Molten aluminium at 720 °C leaves the lip of a tilting furnace in a stream up to 160 mm wide and must be led to a ladle that stands still, through a lined steel channel fixed to the base. The channel is 280 mm wide inside and 360 mm long, with sides 90 mm high; from the rear end of its inner floor the lip lies 58 to 65 mm forward and 270 to 295 mm up, the metal must drop off 400 mm forward to clear the base, and the spout's underside leaves 172 mm of height at the rear. Normal pouring is 3 kg/s, but an emergency can send 1,500 kg through in about 44 s (density 2,360 kg/m³); 20 linings are needed a year.

Liquid aluminium would attack bare steel, so the channel gets a one-piece trough of castable refractory, precast with its runner up and bedded in the steel with 2 mm of joint at each side.

- **Runner 190 mm wide.** It leaves 15 mm on either side of the stream, and 43 mm of wall.
- **Falling floor.** The runner is 85 mm deep at the back and 105 mm at the open end, a fall of 20 mm in 340, so that it drains after each pour. At least 45 mm of refractory remains below.
- **Closed, sloping back.** It starts 28 mm from the rear end and reaches the floor at 60 mm, just behind or under the lip, and turns splashes forward.
- **Length 400 mm.** The last 40 mm overhang the steel, so metal drops from ceramic.

In an emergency the metal reaches the lip about 9 s into the 53 s tilt, so 34 kg/s, or 14 l/s, must pass on average. Through 190 x 85 mm that takes 0.9 m/s; whether the runner also holds the peak remains to be tested.

CAD program (FreeCAD, mm):

```python
"""Launder lining. Its floor falls toward the open end.

x runs forward from the steel channel's rear end; z counts from the channel's underside, 10 below its inner floor."""

import FreeCAD as App
import Part
from FreeCAD import Vector

LAUNDER_L = 400
LAUNDER_W = 300
LAUNDER_H = 160
LAUNDER_T = 10
RUNNER_W, RUNNER_DEEP, RUNNER_BACK = 190, (85, 105), (28, 60)
BURNER_JOINT = 2

lining_w = LAUNDER_W - 2 * (LAUNDER_T + BURNER_JOINT)
lining = Part.makeBox(LAUNDER_L, lining_w, LAUNDER_H - LAUNDER_T, Vector(0, -lining_w / 2, LAUNDER_T))

y = -RUNNER_W / 2
profile = Part.makePolygon([
    Vector(RUNNER_BACK[0], y, LAUNDER_H),
    Vector(RUNNER_BACK[1], y, LAUNDER_H - RUNNER_DEEP[0]),
    Vector(LAUNDER_L, y, LAUNDER_H - RUNNER_DEEP[1]),
    Vector(LAUNDER_L, y, LAUNDER_H),
    Vector(RUNNER_BACK[0], y, LAUNDER_H),
])
runner = Part.Face(profile).extrude(Vector(0, RUNNER_W, 0))

result = lining.cut(runner)
Part.show(result)
```
